The sensor head is two aluminium castings, front and back, and this piece keeps hosed water (IPX6) out of their joint.

Both rims are flat and 2.4 mm wide. Their outer edge, with y from the middle and z from the lawn, runs through (±42, 228), (±54, 243), (±54, 285), (±44, 298), (±28, 298) and (±28, 306). Corners are rounded by 2 mm, by 0.5 at the inner step and by 3 at the top.

Four M3 screws pull solid bosses together, which leaves the rims exactly 1.2 mm apart. Five tabs of the back casting reach past the joint, 0.1 mm inside the rims' inner edge.

The head stands in sun and frost and may be opened for repair. 50,000 heads a year.

Since the bosses fix the gap at 1.2 mm, only the free thickness decides the squeeze. Sheet of 1.5 mm is pressed by 0.3 mm, a fifth, which leaves some contact if the castings are slightly uneven.

EPDM stands sun, ozone and frost. The seal is flat and of even thickness, so a steel-rule die cuts it from sheet. A moulded profile would need its own mould and gain little between two flat rims.

The ring is 2.4 mm wide, as wide as the rims, and follows their outline with its step at the top. A ring this narrow is limp, but the five tabs hold it from inside while the halves are closed, so it needs no glue and comes away cleanly in a repair.

The part in FreeCAD (millimetres):

```python
"""Head seal."""

import math
import FreeCAD as App
import Part
from FreeCAD import Vector


def upright(half):
    """A closed outline from the corners (u, v, radius) of its half on +u."""
    return [*half, *((-u, v, r) for u, v, r in reversed(half) if u)]


HEAD_Z = 228
HEAD_TOP = 306
HEAD_WALL = 2.4
HEAD = upright([(42, HEAD_Z, 2), (54, 243, 2), (54, 285, 2), (44, 298, 2)])
CREST_Y = 28
HEAD_RIM = upright([*HEAD[:4], (CREST_Y, HEAD[3][1], 0.5), (CREST_Y, HEAD_TOP, 3)])
RIM_SEAL = 1.5


def bends(corners, inset=0, z=0):
    """For each rounded corner (x, y, radius), drawn in by inset, at height z: where its arc starts, its middle, and where it ends."""
    flat = [Vector(x, y, z) for x, y, _ in corners]
    found = []
    for k, p in enumerate(flat):
        a, b = (p - flat[k - 1]).normalize(), (flat[(k + 1) % len(flat)] - p).normalize()
        q = p + Vector(-a.y - b.y, a.x + b.x, 0) * (inset / (1 + a.dot(b)))
        r = max(corners[k][2] - inset * math.copysign(1, a.cross(b).z), 0.5)
        half = a.getAngle(b) / 2
        reach = r * math.tan(half)
        middle = q + (b - a).normalize() * (r / math.cos(half) - r)
        found.append((q - a * reach, middle, q + b * reach))
    return found


def outline(corners, inset=0, z=0):
    """The closed wire through those corners, which run counterclockwise."""
    found, edges = bends(corners, inset, z), []
    for k, (start, middle, end) in enumerate(found):
        edges.append(Part.LineSegment(found[k - 1][2], start).toShape())
        edges.append(Part.Arc(start, middle, end).toShape())
    return Part.Wire(edges)


def make_head_seal():
    """Drawn free: the head's halves squeeze it by a fifth. It lies flat here: x is the brief's y, y is the height above the lawn, and z is the thickness."""
    seal = Part.Face(outline(HEAD_RIM)).extrude(Vector(0, 0, RIM_SEAL))
    opening = Part.Face(outline(HEAD_RIM, HEAD_WALL, -1)).extrude(Vector(0, 0, RIM_SEAL + 2))
    return seal.cut(opening)


result = make_head_seal()
Part.show(result)
```
